- Carries two suction cups, one each side of a lifter's main beam.
- Datum: middle of the arm; Y along it, Z up.
- Hangs from a strap fixed to its top, 50 mm wide and 92 mm long in Y.
- A holder slides on each half: a collar 50 mm long with a 52 mm square bore. Its cup must be adjustable from 130 mm or less to at least 400 mm from the middle. The collar must not reach the hoses or leave the arm.
- Load per cup: up to 1.1 kN downward, 41.5 mm to one side of the arm.
- Under the middle sits a hose union, held by two M3 screws at (14, 14) and (-14, -14) mm.
- Ends are closed by 3 mm caps; 1 m overall at most.
- 800 a year, used indoors.

A collar with a 52 mm square bore and a load off to one side both point to square tube, which resists twist and keeps the holder upright. I take S355, 50 x 3 mm.

With a cup 415 mm out, the moment at the strap's edge is 1.1 kN x 369 mm = 406 N m, about 51 MPa. The arm bends by some 0.4 mm there, little enough for a row of cups to stay level.

The tube is sawn to 944 mm, 950 mm with its caps. All holes are in the underside: two M3 for the union and four M6 at 90 and 445 mm either side. Cap screws in the M6 threads stop the collar with their 10 mm heads. Half a head and half a collar make 30 mm, so the cup travels from 120 to 415 mm.

The part in CadQuery (millimetres):

```python
"""Crossarm."""

import cadquery as cq

END_SCREW = 6
ARM, ARM_WALL, ARM_R, ARM_L = 50, 3, 4.5, 944
HOLDER_STOP_YS = (90, 445)  # M6 heads under the arm end each holder's travel
UNION_HOLE = 14
UNION_SCREWS = ((UNION_HOLE, UNION_HOLE), (-UNION_HOLE, -UNION_HOLE))


def tube(w, h, wall, r, length):
    outer = cq.Workplane("XZ").rect(w, h).extrude(length / 2, both=True).edges("|Y").fillet(r)
    inner = (
        cq.Workplane("XZ")
        .rect(w - 2 * wall, h - 2 * wall)
        .extrude(length / 2, both=True)
        .edges("|Y")
        .fillet(r - wall)
    )
    return outer.cut(inner)


bottom = cq.Workplane("XY", origin=(0, 0, -ARM / 2))
union_holes = bottom.pushPoints(UNION_SCREWS).circle(1.5).extrude(ARM_WALL)
stop_holes = (
    bottom.pushPoints([(0, side * y) for side in (-1, 1) for y in HOLDER_STOP_YS])
    .circle(END_SCREW / 2)
    .extrude(ARM_WALL)
)

result = tube(ARM, ARM, ARM_WALL, ARM_R, ARM_L).cut(union_holes).cut(stop_holes)
```
